- Front half of a toy cat's head, gloss white, 100,000 a year.
- Datum: the joint with the back half; x sideways, y up, z forward. Joint outline: 81 wide, y 1.8 to 71.5; ears up to y 82; side discs 13.8 in radius at (±37.8, 27).
- Back half: screwed on from behind with four 2.6 × 8 tapping screws. Two are at (±17.8, 61), where the bosses meet at z 0; two at (±18.5, 13), where its 7.9 mm posts reach in to z 10. Its side discs have recesses 13.6 across, into which a bar on each of this half's discs reaches 3.6.
- Neck post: 11 mm, enters from below on the joint, leaning 5.5 degrees forward. A wedge on it, 18.4 across x, 16 fore and aft, 3.4 thick at the joint and 1.6 at its ends, sits 5.3 up the post's axis from y 0 and must be gripped.
- Smoked visor: two lobes, x to ±34, y 25 to 64, 1.6 thick, standing 0.3 proud of the face. Its posts end at (0, 34.5, 27) and (0, 52, 22.5).
- Lamp board: 50 × 12, front at z 13.6, holes at x ±7.2, y 43. Light passes at x ±18.
- Nose: oval, 11.4 × 8, at y 20, 2.4 mm peg. Inner ears: 2.4 mm pegs at (±26.5, 70.5).
- Twist on the head: 0.34 N m.

Nearly every detail faces forward or back, so the shell is drawn forward in white ABS with a 1.5 mm wall. Round the neck the underside slopes with the neck and the inside is level, so a plain floor would be 2.2 mm at the joint and 3.7 at the front. So thick a spot sinks and sets the cooling time. The underside is therefore hollowed to y 0.8 at the joint, falling to y 0.7 at the front for draft, open to the joint and inside a 2 mm rim, which leaves 1.4 to 1.8 mm. The whiskers and the raised ear rims come straight from the mould.

The wall runs on behind the visor, which lies in a sunk seat. Two screws from inside hold it, and 15 mm openings let the lamps through. The wall hides everything else behind the smoked plastic. Two bosses carry the lamp board.

The nose and inner ears get peg holes in their seats, so they are glued in the right place. An inner ear can still turn a few degrees on its round peg before it meets the rim, so it must be set straight before the glue takes.

For the neck, two notched ribs at x ±7.4 fit the wedge with 0.05 mm to spare. They carry a twist straight into the post.

Four bosses take the back half's screws. The lower two stand behind the glossy cheeks, so the wall round their roots is thinned to 1.1 mm against sink marks. For the same reason the ribs that brace the bosses, and the neck ribs, are thin: a glossy 1.5 mm wall allows about 60%, or 0.9, at a rib's root. With 0.6 degrees of draft, boss ribs of 1.1 mm at the free edge would come to about 1.4 at the wall, and neck ribs of 1.2 to 1.75 at the chin, and both would be likely to show as sink marks. Both are therefore 0.65 mm at the free edge with 0.25 degrees of draft, which gives 0.9 at most. The twist presses 0.34 / 0.0148 = 23 N on 0.7 × 1.6 mm of neck rib, 20 MPa, about half of what ABS bears. The upper two are hidden by the visor.

The model, in CadQuery:

```python
"""Face shell."""

import math
import cadquery as cq

HEAD_PITCH = 5.5  # the head's seam leans back from the neck's axis
WALL = 1.5  # of the shell
RIB, FACE_RIB = 1.3, 0.65  # thinner behind the glossy face, which would sink
RELIEF_D, RELIEF_WALL = 8.4, 1.1  # round a boss, such a face is thinned from behind
DRAFT = 1
RIB_DRAFT, FACE_RIB_DRAFT = 0.6, 0.25  # the face's ribs grow to 0.9 at most
GAP = 0.15  # round a trapped piece
PILOT, CLEAR, BOSS_D, WELL_D, WELL_FLOOR = 2.1, 2.9, 5.2, 5.3, 1.5
PEG_D = 2.4
HEAD_CHIN, HEAD_CROWN, HEAD_HALF = 1.8, 71.5, 40.5
HEAD_FULLNESS = (2, 2.5)
HEAD_FACE = (38.3, 29, (2.15, 2.3, 2))  # depth, height of the tip, fullness above, below and across
HEAD_STATIONS = 12
HEAD_COLLAR_D = 30.5
NECK_HOLLOW_TOP, NECK_HOLLOW_RIM = 0.8, 2  # in the underside: its height at the seam, and the rim left round it
EAR = [(2.5, 66, 4), (16, 79.3, 25), (33.7, 83, 7.5), (38, 66, 35), (36.3, 48, 4), (18, 50, 4)]
EAR_FRONT, EAR_EDGE, EAR_FLOOR, EAR_BLEND = 5.5, 3, 2.8, 2.5
EAR_HOLLOW = [(12.5, 69), (22, 74.6), (29.8, 77.3), (32, 68), (31.8, 57)]
INNER_EAR_PEG = (26.5, 70.5)
DISC_AT, DISC_DROOP = (37.8, 27), 11
DISC_PROFILE = [(13.8, -6), (13.8, 2), (13, 2.9), (11.6, 2.9), (11.2, 5), (8.6, 8), (7.6, 8.3)]  # radius, height
DISC_RECESS_D, DISC_RECESS_FLOOR, DISC_BAR_W, DISC_BAR_TIP = 13.6, 6, 5, 3.6
VISOR_LINE = [(0, 59), (7.2, 63.5), (15.4, 65.9), (24.3, 65.1), (33.2, 59), (38.1, 47.7), (37.3, 36.6), (28.3, 28.8), (17.2, 26.7), (7.5, 28.7), (0, 30.1)]
VISOR_PLANE, VISOR_APEX = 25, (0, 42, -35)  # the seat is a cone through that line
NOSE_AT = 20
NOSE_SIZE = (11.4, 8)
NOSE_SEAT = 0.5
MUZZLE_SIZE, MUZZLE_TOP, MUZZLE_DROOP = (13.4, 10), 39.2, 13
WHISKERS, WHISKER_W, WHISKER_H = [[(8, 20.8), (18.5, 18.8), (28.3, 18)], [(8, 16.8), (17.5, 13.6), (24.3, 10.8)]], 1.4, 0.6
HEAD_SCREWS = [((17.8, 61), 0), ((18.5, 13), 10)]  # each side: place, and where the bosses meet
VISOR_T = 1.6
VISOR_POSTS = [((0, 34.5), 27), ((0, 52), 22.5)]
EYE, EYE_D = (18, 43), 15
EYE_BOARD_FACE = 13.6
EYE_POST_X = 7.2
NECK_TUBE_D = 11
NECK_KEY, NECK_KEY_AT, NECK_KEY_RIB_X = (16, 18.4, 3.4, 1.6), 5.3, 7.4  # length, width, thickness at the middle and at the ends


def sin(angle):
    return math.sin(math.radians(angle))


def cos(angle):
    return math.cos(math.radians(angle))


def tan(angle):
    return math.tan(math.radians(angle))


def polar(radius, angle, centre=(0, 0)):
    return centre[0] + radius * cos(angle), centre[1] + radius * sin(angle)


def bearing(a, b):
    return math.degrees(math.atan2(b[1] - a[1], b[0] - a[0]))


def placed(part, location):
    return part.newObject([part.val().moved(location)])


def turn_x(angle, z=0):
    """A step along z, then a turn about x."""
    return cq.Location((0, 0, z), (1, 0, 0), angle)


def both_sides(part):
    return part.newObject([part.val(), part.val().mirror("YZ")])


def rod(d, z0, z1, at=(0, 0), draft=0):
    """A round along z, d across at z0, narrowing by draft toward z1."""
    plane, length = cq.Plane((*at, z0), (cos(37), sin(37), 0), (0, 0, z1 - z0)), abs(z1 - z0)
    if draft:
        solid = cq.Solid.makeCone(d / 2, d / 2 - length * tan(draft), length)
    else:
        solid = cq.Solid.makeCylinder(d / 2, length)
    return cq.Workplane(obj=solid.moved(cq.Location(plane)))


def outline(sketch, corners, inset=0):
    """A flat polygon; a corner's third number is its radius. inset moves every side inward."""
    points = [cq.Vector(*c[:2]) for c in corners]
    hand = math.copysign(1, sum(a.cross(b).z for a, b in zip(points, points[1:] + points[:1])))
    runs = []
    for k, corner in enumerate(corners):
        come, go = (points[k] - points[k - 1]).normalized(), (points[(k + 1) % len(points)] - points[k]).normalized()
        tip = points[k] + cq.Vector(0, 0, hand).cross(come + go) * (inset / (1 + come.dot(go)))
        radius = sum(corner[2:]) and corner[2] - inset * math.copysign(1, hand * come.cross(go).z)
        if radius > 0:
            half = come.getAngle(go) / 2
            middle = tip + (go - come).normalized() * (radius * (1 / math.cos(half) - 1))
            runs.append([tip - come * (radius * math.tan(half)), middle, tip + go * (radius * math.tan(half))])
        else:
            runs.append([tip])
    sketch = sketch.moveTo(runs[0][0].x, runs[0][0].y)
    for k, run in enumerate(runs):
        if k:
            sketch = sketch.lineTo(run[0].x, run[0].y)
        if len(run) > 1:
            sketch = sketch.threePointArc(run[1], run[2])
    return sketch.close()


def rib(a, b, z0, z1):
    """A wall from a to b in plan, thin at its free edge z0 and growing toward its root z1."""
    plane = cq.Plane(((a[0] + b[0]) / 2, (a[1] + b[1]) / 2, z0), (b[0] - a[0], b[1] - a[1], 0), (0, 0, 1))
    length, growth = math.dist(a, b), 2 * (z1 - z0) * tan(FACE_RIB_DRAFT)
    return (
        cq.Workplane(plane)
        .rect(length, FACE_RIB)
        .workplane(offset=z1 - z0)
        .rect(length + growth, FACE_RIB + growth)
        .loft(ruled=True)
    )


def turned(profile):
    """A polygon of (radius, z) revolved about z."""
    plane = cq.Plane((0, 0, 0), (cos(37), sin(37), 0), (sin(37), -cos(37), 0))
    return outline(cq.Workplane(plane), profile).revolve(360, (0, 0, 0), (0, 1, 0))


def curve(points, inset=0, count=60):
    """Close points on the spline through the given ones, moved to its right by inset."""
    spline = cq.Edge.makeSpline([cq.Vector(*p) for p in points])
    row = [spline.positionAt(k / count) for k in range(count + 1)]
    ways = [(row[min(k + 1, count)] - row[max(k - 1, 0)]).normalized() for k in range(count + 1)]
    return [(p.x + inset * w.y, p.y - inset * w.x) for p, w in zip(row, ways)]


def oval(half, low, high, fullness, start, z):
    """A closed section, 2 x half wide from low to high; fullness (above, below) 2 is an ellipse."""
    points = []
    for angle in (start + 22.5 * k for k in range(16)):
        n = fullness[sin(angle) < 0]
        reach = (abs(cos(angle)) ** n + abs(sin(angle)) ** n) ** (-1 / n)
        points.append(cq.Vector(half * reach * cos(angle), (low + high) / 2 + (high - low) / 2 * reach * sin(angle), z))
    return cq.Wire.assembleEdges([cq.Edge.makeSpline(points, periodic=True, parameters=list(range(17)))])


PLAN_VIEW = cq.Location(cq.Plane((0, 0, 0), (1, 0, 0), (0, 1, 0)))
DISC_PLANE = cq.Location(cq.Plane((*DISC_AT, 0), (sin(-DISC_DROOP), -cos(-DISC_DROOP), 0), (cos(-DISC_DROOP), sin(-DISC_DROOP), 0)))  # its own y points backward, to -z
HEAD_NECK = cq.Location(cq.Plane((0, 0, 0), (0, sin(HEAD_PITCH), -cos(HEAD_PITCH)), (0, cos(HEAD_PITCH), sin(HEAD_PITCH))))  # the neck's axis in the head


def blend(body, radius):
    """Rounds the crease between the ears and the head, up to the seam."""
    return (
        body.edges()
        .filter(lambda e: e.geomType() == "BSPLINE" and e.BoundingBox().zlen > 0.01 and abs(e.Center().x) > 1)
        .fillet(radius)
    )


def head_hull(inset):
    """The face, from 5 to 6 behind the seam to its tip."""
    depth, tip, fullness = HEAD_FACE
    sections = []
    for k in range(-1, HEAD_STATIONS):
        along = sin(88.5 * k / (HEAD_STATIONS - 1))
        above, below, across = ((1 - abs(along) ** n) ** (1 / n) for n in fullness)
        low, high = tip - (tip - HEAD_CHIN - inset) * below, tip + (HEAD_CROWN - inset - tip) * above
        sections.append(oval((HEAD_HALF - inset) * across, low, high, HEAD_FULLNESS, 90, (depth - inset) * along))
    return cq.Workplane(obj=cq.Solid.makeLoft(sections))


def ear(inset):
    base = outline(cq.Workplane("XY", origin=(0, 0, -2)), EAR, inset)
    if inset:
        return base.extrude(EAR_FLOOR - 0.7 * inset + 2)
    return base.extrude(EAR_FRONT + 2).faces(">Z").edges().fillet(EAR_EDGE).cut(ear_leaf(EAR_HOLLOW + [(20, 60)], EAR_FLOOR, EAR_FRONT + 1))


def ear_leaf(points, z0, z1):
    """A triangle with curved sides: corner, middle of a side, corner, and so on."""
    return (
        cq.Workplane("XY", origin=(0, 0, z0))
        .moveTo(*points[0])
        .threePointArc(points[1], points[2])
        .threePointArc(points[3], points[4])
        .threePointArc(points[5], points[0])
        .close()
        .extrude(z1 - z0)
    )


def side_disc(inset):
    (radius, root), top = DISC_PROFILE[0], DISC_PROFILE[-1][1]
    if inset:
        floor = DISC_RECESS_FLOOR - inset
        profile = [(0, root), (radius - inset, root), (radius - inset, 0.5), (DISC_PROFILE[4][0] - inset - 0.3, 1.5), (DISC_PROFILE[4][0] - inset - 0.5, floor), (0, floor)]
    else:
        profile = [(0, root), *DISC_PROFILE[:4], (*DISC_PROFILE[4], 4), (*DISC_PROFILE[5], 1.5), DISC_PROFILE[6], (0, top)]
    return placed(turned(profile), DISC_PLANE * turn_x(DRAFT))


def disc_recess():
    """Its floor falls toward the seam, for draft."""
    return placed(rod(DISC_RECESS_D, 0, 6, draft=-8), DISC_PLANE * turn_x(-DRAFT, DISC_RECESS_FLOOR))


def head_form(inset):
    back = -1 if inset else 0
    half = cq.Workplane("XY", origin=(0, 45, back)).box(120, 110, 60 - back, centered=(True, True, False))
    form = head_hull(inset).intersect(half).union(both_sides(ear(inset).intersect(half)))
    if inset:
        floor, radius = 1.3 + inset * 0.55, HEAD_COLLAR_D / 2 - inset - 0.5
        collar = placed(turned([(0, floor), (2, floor), (radius, floor + 0.3), (radius, 12), (0, 12)]), PLAN_VIEW)
    else:
        form = blend(form, EAR_BLEND)
        collar = placed(rod(HEAD_COLLAR_D, 0, 10), HEAD_NECK)
    return form.union(collar.intersect(half)).union(both_sides(side_disc(inset).intersect(half)))


def visor_cut(grow=0):
    """The two lobes."""
    apex, sections = cq.Vector(*VISOR_APEX), []
    line = curve(VISOR_LINE, -grow, 14)
    line[0], line[-1] = (0, line[0][1]), (0, line[-1][1])
    line += [(-x, y) for x, y in line[-2::-1]]
    for z in (8, 44):
        scale = (z - apex.z) / (VISOR_PLANE - apex.z)
        points = [apex + (cq.Vector(x, y, VISOR_PLANE) - apex) * scale for x, y in line]
        sections.append(cq.Wire.assembleEdges([cq.Edge.makeSpline(points)]))
    return cq.Workplane(obj=cq.Solid.makeLoft(sections, True))


def boss(at, z0, z1, d=BOSS_D, bore=PILOT):
    """A screw boss, d across at its free end z0."""
    return rod(d, z0, z1, at, -RIB_DRAFT).cut(rod(bore, z0, z1, at, RIB_DRAFT))


def well_post(at, z0, z1):
    return rod(WELL_D + 2 * RIB, z0, z1, at, -RIB_DRAFT)


def well(at, z0, z1, hole=CLEAR):
    """The screw's hole from z0, and the well for its head out to z1."""
    return rod(hole, z0 - 1, z0 + 2 * WELL_FLOOR, at).union(rod(WELL_D, z0 + WELL_FLOOR, z1, at, -RIB_DRAFT))


def relief(at, hull):
    """What is taken out of a glossy wall round a boss, up to hull."""
    return rod(RELIEF_D, 0, 45, at, RIB_DRAFT).intersect(hull)


HEAD_SCREW_PLACES = [((side * x, y), joint) for (x, y), joint in HEAD_SCREWS for side in (1, -1)]


def ellipse_pad(size, z0, z1, draft):
    less = abs(z1 - z0) * tan(draft)
    return (
        cq.Workplane("XY", origin=(0, NOSE_AT, z0))
        .ellipse(size[0] / 2, size[1] / 2)
        .workplane(offset=z1 - z0)
        .ellipse(size[0] / 2 - less, size[1] / 2 - less)
        .loft(ruled=True)
    )


def neck_key(grow=0):
    """The wedge on top of the neck post, drawn about the neck's axis and measured up it from the origin."""
    length, width, middle, ends = NECK_KEY
    half = [(-length / 2, ends / 2), (0, middle / 2), (length / 2, ends / 2)]
    corners = [(x, NECK_KEY_AT + y) for x, y in half] + [(x, NECK_KEY_AT - y) for x, y in half[::-1]]
    return outline(cq.Workplane("XZ"), corners, -grow).extrude(width / 2 + grow, both=True)


def head_room():
    """The hollow of the shell, with the two notched ribs that grip the neck post."""
    room = head_form(WALL)
    for at, joint in HEAD_SCREW_PLACES:
        if joint:  # behind the cheeks; the visor hides the other two bosses
            room = room.union(relief(at, head_hull(RELIEF_WALL)))
    key = placed(neck_key(0.05), HEAD_NECK)
    for x in (-NECK_KEY_RIB_X, NECK_KEY_RIB_X):
        room = room.cut(rib((x, -2), (x, NECK_KEY_AT + 4.5), 0, 35).cut(key))
    for at, joint in HEAD_SCREW_PLACES:
        out = bearing((0, HEAD_CROWN / 2), at)
        room = room.cut(boss(at, joint, 45))
        room = room.cut(rib(polar(2, out, at), polar(14, out, at), joint + 1, 45))
    return room


def neck_hole():
    return placed(rod(NECK_TUBE_D + 0.1, -2, NECK_KEY_AT), HEAD_NECK)


def neck_hollow():
    """It keeps the floor round the neck near the wall's thickness; its top falls toward the front, for draft."""
    return placed(rod(HEAD_COLLAR_D - 2 * NECK_HOLLOW_RIM, 0, -4), PLAN_VIEW * turn_x(RIB_DRAFT, NECK_HOLLOW_TOP))


def whisker(line):
    (ax, ay), (bx, by), (cx, cy) = line
    side = WHISKER_W / 2
    return (
        cq.Workplane("XY", origin=(0, 0, 12))
        .moveTo(ax, ay + side)
        .threePointArc((bx, by + side), (cx, cy + side / 2))
        .lineTo(cx, cy - side / 2)
        .threePointArc((bx, by - side), (ax, ay - side))
        .close()
        .extrude(30)
        .intersect(head_hull(-WHISKER_H))
    )


def disc_bar():
    """The bar across a side disc's recess; its round end reaches over the seam."""
    half, root, floor, top = DISC_BAR_W / 2, -DISC_RECESS_D / 2 - 0.6, DISC_RECESS_FLOOR, DISC_PROFILE[-1][1] - 0.1
    plan_view = outline(
        cq.Workplane("XY", origin=(0, 0, floor - 1)),
        [(-half - 0.1, root), (half + 0.1, root), (half - 0.1, DISC_BAR_TIP, half - 0.2), (0.1 - half, DISC_BAR_TIP, half - 0.2)],
    ).extrude(top - floor + 2)
    side_view = outline(
        cq.Workplane("YZ"),
        [(root - 1, floor - 0.5), (0, floor - 0.5), (0, floor + 0.15), (DISC_BAR_TIP + 1, floor + 0.25), (DISC_BAR_TIP + 1, top - 0.25), (root - 1, top)],
    ).extrude(5, both=True)
    return placed(plan_view.intersect(side_view), DISC_PLANE)


def before_muzzle(depth):
    """All that lies in front of a plane so deep under the muzzle's face."""
    return (
        cq.Workplane("XY", origin=(0, NOSE_AT, MUZZLE_TOP - depth))
        .transformed(rotate=(MUZZLE_DROOP, 0, 0))
        .box(40, 40, 20, centered=(True, True, False))
    )


def muzzle_room(grow=0):
    return ellipse_pad((MUZZLE_SIZE[0] - 3 + 2 * grow, MUZZLE_SIZE[1] - 3 + 2 * grow), 28, MUZZLE_TOP + 2, DRAFT).cut(before_muzzle(2.2 - grow))


room = head_room()
room = room.cut(visor_cut(WALL).cut(head_hull(2 * VISOR_T)))  # the wall runs on behind the visor
room = room.union(muzzle_room())
for at, seat in VISOR_POSTS:
    room = room.cut(well_post(at, seat - WELL_FLOOR, 45))
for x in (-EYE_POST_X, EYE_POST_X):
    room = room.cut(boss((x, EYE[1]), EYE_BOARD_FACE, 45))

face = head_form(0)
for line in WHISKERS:
    face = face.union(both_sides(whisker(line)))
face = face.union(ellipse_pad((MUZZLE_SIZE[0] + 2, MUZZLE_SIZE[1] + 2), MUZZLE_TOP - 8, MUZZLE_TOP + 2, 7).cut(before_muzzle(0)))
face = face.cut(room)
face = face.cut(visor_cut().cut(head_hull(VISOR_T - GAP)))
for at, seat in VISOR_POSTS:
    face = face.cut(well(at, seat - WELL_FLOOR, 45))
face = face.cut(both_sides(rod(EYE_D, 20, 45, EYE, -DRAFT)))
face = face.cut(ellipse_pad((NOSE_SIZE[0] + 0.1, NOSE_SIZE[1]), MUZZLE_TOP - 3, 45, -DRAFT).intersect(before_muzzle(NOSE_SEAT)))
face = face.cut(both_sides(rod(PEG_D + 0.1, 0, 6, INNER_EAR_PEG)))
face = face.cut(rod(PEG_D + 0.1, 30, 45, (0, NOSE_AT))).cut(neck_hole()).cut(both_sides(disc_recess()))
face = face.cut(neck_hollow())
face = face.union(both_sides(disc_bar()))

result = face
```
